Each front castor of our welding table sits ahead of the cabinet's side wall, and its load has to get back into that wall. Design the piece that does it, one per side, 800 a year.

Take as datum the corner where the wall's outside, the front face of its inward flange and the top of the 6 mm base plate meet. The castor's swivel axis is 48 ahead and 8 outboard. Its wheel trails 29 from that axis, can point any way, and pushes up with 2.0 kN. Its top plate lies under the base from 18 ahead onward. Screw heads 10.5 across stand on the base 14 inboard, at 26 and 70 ahead. A cover encloses the space: its side's inner face is 1.5 inboard and its front's is 36.5 ahead. The flange is 1.5 mm sheet and 485 high. Everything is welded and then coated.

With the wheel swung forward, the castor's 2.0 kN acts 48 + 29 = 77 mm ahead of the flange, a moment of 154 N m. An upright plate 110 mm high turns that into a push and pull of about 1400 N on the thin flange.

The free gap runs from 1.5 mm to 8.75 mm inboard, between the cover and the screw heads. A 5 mm plate fits there with a little room on both sides. It reaches 33 mm forward, 3.5 mm short of the cover. Its front edge is 30 mm high, and from there it slopes up to a 12 mm flat at the flange.

A tab 14 mm long and 3 mm deep drops into a slot in the base. It ends 4 mm short of the castor's plate, so it can be plug welded from below. Laser-cut S355 matches the heavily loaded base, and the flat part needs no folding.

CAD program (CadQuery, mm):

```python
"""Castor gusset."""

import cadquery as cq

GUSSET_T = 5
GUSSET_REACH = 33
GUSSET_H = 110
GUSSET_TOE = 30
GUSSET_TOP = 12
GUSSET_TAB = (14, 3)


def make_castor_gusset():
    """It stands on the base, z = 0, in front of the wall's flange, y = 0, and leads a front castor's load into the wall.
    Its middle, x = 0, lies 5.5 inboard of the wall's outside. Its tab is plug welded from below"""
    long, deep = GUSSET_TAB
    return (
        cq.Workplane("YZ")
        .polyline([
            (0, -deep),
            (0, GUSSET_H),
            (-GUSSET_TOP, GUSSET_H),
            (-GUSSET_REACH, GUSSET_TOE),
            (-GUSSET_REACH, 0),
            (-long, 0),
            (-long, -deep),
        ])
        .close()
        .extrude(GUSSET_T / 2, both=True)
    )


result = make_castor_gusset()
```
